The head of a vacuum sputter gun sits on a 25 mm steel neck, and this part is one half of the split clamp that joins the neck to two side arms; 200 are needed a year, light and fit for 1e-7 mbar. The neck is free for 16.5 mm from the bellows flange to the head, where a 1.5 mm weld bead rings it; 10 mm from that flange, two M3 screws from the other half lie 17.5 mm either side of the axis and reach 10 mm past the split plane, while the arm, 20 mm wide and 7 mm thick with its outer face 32 mm from the axis, brings two vented M3 screws 12 mm apart that reach 6.2 mm beneath it. Air pulls the neck along its axis with 76 N, and a hand may push the head sideways with 100 N, 75 mm from the clamp's middle.

Friction alone must hold the neck against 76 N. Two screws that each pull F hold 2 × 0.2 × 2F = 0.8F, so the thrust asks only 95 N a screw; a hand adds 100 N × 75 mm = 7.5 N m. Pushed in line with the screws, the neck is held by friction on its two sides, 25 mm apart, which asks 7.5 N m / (0.2 × 2 × 25 mm) = 750 N a screw; pushed across them, it bears on the bore's sides and asks less. Thrust and hand together ask 845 N, and an M3 screw tightened to 1 N m pulls about 1.7 kN, so the clamp holds.

The half is milled from 6061, which can stay bare in vacuum and weighs about 35 g here, a third of steel. It is 12 mm thick, and a 1.5 mm cone at the head end of its bore clears the weld bead. The split face stands 0.4 mm back from the axis, so the screws close the bore on the neck before the halves can meet.

The clamp threads are 10.6 mm long, of which the screws use 9.6. Behind them the holes open to 3.4 mm and run right through, so they trap no gas. A notch 20.1 mm wide and 7 mm deep takes the arm flush, and its edges stop the arm turning on its screws. The 8 mm tapped holes under it leave about 5 mm to the neck.

The model, in CadQuery:

```python
"""Front tapped half.

The neck's axis is z, and the split plane is x = 0. The face at z = 0 lies 4 mm from the bellows flange; the head is toward +z.
"""

import cadquery as cq

FIT = 0.1
M3_CLEAR = 3.4
NECK_D = 25
BLOCK_W = 64
BLOCK_H = 48
BLOCK_T = 12
SPLIT = 0.8
FRONT_SCREW_PITCH = 35
BLOCK_THREAD, BLOCK_TAP, BEAD_ROOM = 11, 8, 1.5
ARM_W, ARM_T, ARM_SCREW_PITCH = 20, 7, 12
NOTCH_W = ARM_W + FIT

side = BLOCK_W / 2


def bores(d, pitch, x0):
    """A pair of bores along x, from x0 to the side of the block."""
    return (
        cq.Workplane("YZ", origin=(x0, 0, BLOCK_T / 2))
        .rarray(pitch, 1, 2, 1)
        .circle(d / 2)
        .extrude(side - x0)
    )


neck = cq.Workplane("XY").circle(NECK_D / 2).extrude(BLOCK_T)
notch = cq.Workplane("XY", origin=(side, 0, 0)).rect(2 * ARM_T, NOTCH_W).extrude(BLOCK_T)
bead = (
    cq.Workplane("XY", origin=(0, 0, BLOCK_T - BEAD_ROOM))
    .circle(NECK_D / 2)
    .workplane(offset=BEAD_ROOM)
    .circle(NECK_D / 2 + BEAD_ROOM)
    .loft()
)

result = (
    cq.Workplane("XY", origin=(SPLIT / 2, 0, 0))
    .box(side - SPLIT / 2, BLOCK_H, BLOCK_T, centered=(False, True, False))
    .cut(neck)
    .cut(notch)
    .cut(bead)  # clears the weld bead
    .cut(bores(3, ARM_SCREW_PITCH, side - ARM_T - BLOCK_TAP))
    .cut(bores(3, FRONT_SCREW_PITCH, 0))
    .cut(bores(M3_CLEAR, FRONT_SCREW_PITCH, BLOCK_THREAD))
)
```
